- Holds a controller board and a radio module on the rear of an upright post, on a device worn on the back.
- Post: 20 mm wide aluminium profile with a 6 mm slot down its middle, which takes M4 slot nuts anywhere.
- Datum: the controller board's centre, heights along the post.
- Controller board: 40 mm wide, 66 mm high, with holes for M2.5 on 32 × 58 mm. Its solder side needs 3 mm of air.
- Radio module: 16 × 37 mm, flat underneath, centred 64 mm up. Two 3.6 mm cable ties round module, rail and post hold it, 49 and 80 mm up.
- Free length on the post: from 39 mm below the datum to 102 mm above it.
- Loads are only the boards' own weight and knocks. The controller board comes off often during trials.
- Ten are needed a year.

Ten a year and a flat shape with four standoffs point to a PETG print, made on the face that lies on the post, so nothing needs support.

The rail is a strip as wide as the post, 5 mm thick and 137 mm long. Two cross arms, 9 mm wide, reach out to the board's holes. On them stand 7 mm bosses, 5.5 mm high, which give the solder side its 3 mm even over a screw's head. The board will be taken off often, so each boss has a hole for a brass M2.5 insert. The hole is 5.5 mm deep in 10.5 mm of plastic.

Two M4 screws go into slot nuts. One sits under the middle of the board, and its 2.2 mm button head sets the bosses' height. Bosses of 4 mm would leave only 1.8 mm of air over it. That is 1.2 mm short of what the solder side needs, and pins that touch the steel head can short. At 5.5 mm, the bosses leave 3.3 mm over the head. The other is above the radio module, which lies flat on the strip between them.

The part in build123d (millimetres):

```python
"""Board rail. x runs across the post, y up it, and z to the rear from its face; the datum, the controller board's centre, is at y = 322."""

import math
from build123d import *

def polar(radius, angle, centre=(0, 0)):
    return (centre[0] + radius * math.cos(math.radians(angle)), centre[1] + radius * math.sin(math.radians(angle)))


def heading(a, b):
    return math.degrees(math.atan2(b[1] - a[1], b[0] - a[0]))


def cos(angle):
    return math.cos(math.radians(angle))


CLEAR = {2.5: 2.9, 3: 3.4, 4: 4.5, 5: 5.5, 6: 6.6}
INSERT = {2.5: (3.5, 4), 3: (4, 4), 4: (5, 6)}
POST = 20
RAIL_T = 5
LOGGER_Z = 322
LOGGER_HOLES = (32, 58)
LOGGER_STAND = 5.5  # leaves the solder side 3.3 of air over the lower screw's head
BOARD_RAIL, BOARD_RAIL_SCREWS = (285, 422), (322, 414)
FLIP = Rot(180, 0, 0)
SIDES = (1, -1)  # both ways from the board's centre


def profile(corners, plane=Plane.XY):
    """A polygon on a plane; a corner's third number rounds it."""
    area = sum(a[0] * b[1] - a[1] * b[0] for a, b in zip(corners, [*corners[1:], corners[0]]))
    corners = corners if area > 0 else corners[::-1]
    turns = []
    for before, corner, after in zip([corners[-1], *corners], corners, [*corners[1:], corners[0]]):
        way_in, way_out = heading(before, corner), heading(corner, after)
        angle = (way_out - way_in + 180) % 360 - 180
        radius = corner[2] if len(corner) > 2 else 0
        back = radius * abs(math.tan(math.radians(angle / 2)))
        middle = polar(math.copysign(radius / cos(angle / 2) - radius, angle), way_in + angle / 2 + 90, corner)
        turns.append((polar(-back, way_in, corner), middle, polar(back, way_out, corner)))
    with BuildSketch() as sketch:
        with BuildLine():
            for (start, middle, end), (next_start, _, _) in zip(turns, [*turns[1:], turns[0]]):
                if math.dist(start, end) > 1e-4:
                    ThreePointArc(start, middle, end)
                if math.dist(end, next_start) > 1e-4:
                    Line(end, next_start)
        make_face()
    return plane * sketch.sketch


def slot(a, b, width, plane=Plane.XY):
    with BuildSketch() as sketch:
        with Locations(Pos((a[0] + b[0]) / 2, (a[1] + b[1]) / 2)):
            SlotCenterToCenter(math.dist(a, b), width, rotation=heading(a, b))
    return plane * sketch.sketch


def level(z):
    return Plane.XY.offset(z)


def bore(diameter, places, plane=Plane.XY, depth=None, lead_in=0):
    """Holes square to a plane: through all, or to a depth below it (above, if negative)."""
    for place in places:
        mouth = plane.location * Pos(*place) * (FLIP if depth and depth < 0 else Pos())
        with Locations(mouth):
            if depth is None:
                Cylinder(diameter / 2, 1000, mode=Mode.SUBTRACT)
            else:
                Cylinder(diameter / 2, abs(depth), align=(Align.CENTER, Align.CENTER, Align.MAX), mode=Mode.SUBTRACT)
            if lead_in:
                Cone(diameter / 2, diameter / 2 + lead_in, lead_in, align=(Align.CENTER, Align.CENTER, Align.MAX), mode=Mode.SUBTRACT)


def boss(diameter, place, zs):
    with Locations((*place, sum(zs) / 2)):
        Cylinder(diameter / 2, abs(zs[1] - zs[0]))


LOGGER_SCREWS = [(x * LOGGER_HOLES[0] / 2, y * LOGGER_HOLES[1] / 2) for x in SIDES for y in SIDES]


def rail(span, screws):
    with BuildPart() as part:
        extrude(profile([(-POST / 2, span[0], 4), (POST / 2, span[0], 4), (POST / 2, span[1], 2), (-POST / 2, span[1], 2)]), RAIL_T)
        bore(CLEAR[4], [(0, y) for y in screws])
    return part.part


places = [(x, LOGGER_Z + y) for x, y in LOGGER_SCREWS]
with BuildPart() as part:
    add(rail(BOARD_RAIL, BOARD_RAIL_SCREWS))
    for a, b in zip(places[:2], places[2:]):
        extrude(slot(a, b, 9), RAIL_T)
    for place in places:
        boss(7, place, (RAIL_T, RAIL_T + LOGGER_STAND))
    bore(INSERT[2.5][0], places, level(RAIL_T + LOGGER_STAND), 5.5)

result = part.part
```
